Between the edge of an upright aluminium tooling plate, 1,395 mm high, and a steel post there is a gap 230 mm wide. An arm could pass it, and the nearest moving part is about 760 mm away, less than the 850 mm that ISO 13857 asks. The gap must be closed over the plate's whole height, with the inside still visible. M5 threads are available in the plate's front face, 15 mm in from its edge, and in blocks on the post, 15 mm from its face, at 43, 698 and 1,353 mm above the plate's lower edge. The blocks are set to suit the thickness chosen. Five a year, used indoors.

A gap that an arm can pass, with a moving part nearer than 850 mm, has to be shut rather than narrowed. A flat sheet of clear polycarbonate does it and leaves the view. It is routed, since a plain outline needs no tooling.

The sheet is 257 mm wide. It laps the plate by 30 mm, which puts the screws in the middle of the lap, and stops 3 mm short of the post so that it can be fitted and can grow. Its height is the plate's own, 1,395 mm.

The sheet's screws are 655 mm apart along each side, so it bends under a hand, and the gap that this opens has to be tested. It is 10 mm thick, because a 3 mm sheet wouldn't keep an arm out. By bending alone, 50 N midway between the screws would move that one 50 x 655³ / (192 x 2,350 x 578) = 54 mm, even with its whole width bearing and its ends held from turning. The play in its holes would let it bow about 30 mm before it drew tight, and ISO 13857 asks the 850 mm for a long slot of more than 20 mm. At 10 mm, 100 N on one edge, borne by half the width, bends it 0.015 x 100 x 655³ / (2,350 x 10,700) = 17 mm, which the test has to confirm. Flanged M5 x 20 screws leave 10 mm for the threads in plate and blocks, and the blocks' faces are set 10 mm in front of the plate's. Six 8 mm holes take the M5 screws with 1.5 mm to spare each way, because plate and welded post won't line up exactly.

CAD program (build123d, mm):

```python
"""Rear pane."""

import math
from collections import namedtuple
from build123d import *

UP = (0, 0, 1)
DOWN = (0, 0, -1)
TUBE = 40
LENGTH = 1390
REAR_PANE_T = 10  # keeps an arm out between screws 655 apart; takes M5 x 20 screws
PANE_HOLE = 8
EDGE_SCREW = 15
REAR_PANE_ZS = (260, 915, 1570)
PLATE_X1 = 1120
PLATE_Z0 = 217
PLATE_Z1 = 1612
CORNER_R = 2
DOWEL_FLOAT = 1
GUARD_PANE_GAP = 3
PANE_BLOCK_HOLE = 15
Bore = namedtuple("Bore", "kind at way d depth through pitch head sunk along", defaults=(True, 0, 0, 0, None))


def plain(at, way, d, depth, head=0, sunk=0):
    return Bore("plain", at, way, d, depth, True, 0, head, sunk)


def pilot(hole):
    """Diameter and full depth of the drilled hole under a thread, a reamed seat or a slot."""
    if hole.kind == "tapped":
        return round(hole.d - hole.pitch + 0.001, 1), hole.depth + 3 * hole.pitch
    if hole.kind in ("reamed", "slot"):
        return round(hole.d) - 0.2, hole.depth + 1.5
    return hole.d, hole.depth


def facing(at, way=UP, across=None):
    return Location(Plane(origin=at, z_dir=way, x_dir=across))


def boss(at, way, d, length, mode=Mode.ADD):
    with Locations(facing(at, way)):
        Cylinder(d / 2, length, align=(Align.CENTER, Align.CENTER, Align.MIN), mode=mode)


def bore(at, way, d, length):
    boss(at, way, d, length, Mode.SUBTRACT)


def drill(holes):
    for hole in holes:
        if hole.kind == "slot":
            with BuildSketch(Plane(origin=hole.at, x_dir=hole.along, z_dir=hole.way)) as slot:
                SlotCenterToCenter(2 * DOWEL_FLOAT, hole.d)
            extrude(slot.sketch, hole.depth, mode=Mode.SUBTRACT)
        else:
            bore(hole.at, hole.way, hole.d, hole.depth)
        if hole.sunk:
            bore(hole.at, hole.way, hole.head, hole.sunk)
        elif hole.head:
            with Locations(facing(hole.at, hole.way)):
                Cone(hole.head / 2, hole.d / 2, (hole.head - hole.d) / 2, align=(Align.CENTER, Align.CENTER, Align.MIN), mode=Mode.SUBTRACT)
        if not hole.through:
            d, depth = pilot(hole)
            bore(hole.at, hole.way, d, depth)
            with Locations(facing(Vector(hole.at) + Vector(hole.way) * depth, hole.way)):
                Cone(d / 2, 0, d / 2 / math.tan(math.radians(59)), align=(Align.CENTER, Align.CENTER, Align.MIN), mode=Mode.SUBTRACT)


Flat = namedtuple("Flat", "corner width height thickness holes cropped", defaults=(0,))


def flat(us, vs, thickness, d, points):
    """A sheet that spans us by vs on the machine, with its origin at the first corner."""
    holes = [plain((u - us[0], v - vs[0], thickness), DOWN, d, thickness) for u, v in points]
    return Flat((us[0], vs[0]), us[1] - us[0], vs[1] - vs[0], thickness, holes)


REAR_PANE_XS = (PLATE_X1 - EDGE_SCREW, LENGTH - TUBE - PANE_BLOCK_HOLE)
REAR_PANE = flat((PLATE_X1 - 2 * EDGE_SCREW, LENGTH - TUBE - GUARD_PANE_GAP), (PLATE_Z0, PLATE_Z1), REAR_PANE_T, PANE_HOLE,
                 [(x, z) for x in REAR_PANE_XS for z in REAR_PANE_ZS])  # shuts the way in between the plate and the far post


def sheet_outline(sizes):
    with BuildSketch() as outline:
        Rectangle(sizes.width, sizes.height, align=Align.MIN)
        if sizes.cropped:
            chamfer(outline.vertices(), sizes.cropped)
        fillet(outline.vertices(), CORNER_R)
    return outline.sketch


sizes = REAR_PANE
outline = sheet_outline

with BuildPart() as sheet:
    extrude(outline(sizes), sizes.thickness)
    drill(sizes.holes)

result = sheet.part
```
